Near its top, the lift cylinder of a stacker rests in a U-shaped cradle that is open towards the forks. This part closes the cradle. The barrel is 70 mm in diameter and its back is level with the ends of the cradle's two arms, which are 96 mm apart over their outsides and 25.4 mm high, with M6 threads 84 mm apart. Side force from the rod is taken as 1% of its 32.4 kN thrust, 320 N. The carriage's chain lugs pass 53 mm either side of the middle, and its plate passes 30 mm behind. One per truck, 200 a year.

The arms and the barrel's back lie in one plane, so a flat strip does the job and needs no bend. It is laser-cut from 3.04 mm S235 sheet.

It is 25.4 mm wide, like the arms, and 98 mm long. That covers both arms and leaves 4 mm to each passing chain lug. Two 6.6 mm holes, 84 apart, take the M6 screws.

With 320 N in the middle of 84 mm, the moment is 6.7 N m. The section modulus is 25.4 x 3.04² / 6 = 39 mm³, so the stress is 172 MPa, below the steel's 235. The corners are rounded by 3 mm, as fitters reach past them.

The part in OpenSCAD (millimetres):

```openscad
// Cylinder strap.

$fn = 96;

T3 = 3.04;
T25 = 25.4;
CLEAR_M6 = 6.6;
BRACKET_ARM = 48;
STRAP_SCREWS = [-42, 42];
corner_radius = 3;
eps = 0.01;

length = 2 * BRACKET_ARM + 2;
screws = STRAP_SCREWS;
thickness = T3;

module rounded_rectangle(size, r) {
    offset(r = r)
        square([size.x - 2 * r, size.y - 2 * r], center = true);
}

// Round holes through the strap.
module holes(diameter, spots) {
    for (x = spots)
        translate([x, 0, -eps])
            cylinder(d = diameter, h = thickness + 2 * eps);
}

difference() {
    linear_extrude(height = thickness)
        rounded_rectangle([length, T25], corner_radius);
    holes(CLEAR_M6, screws);
}
```
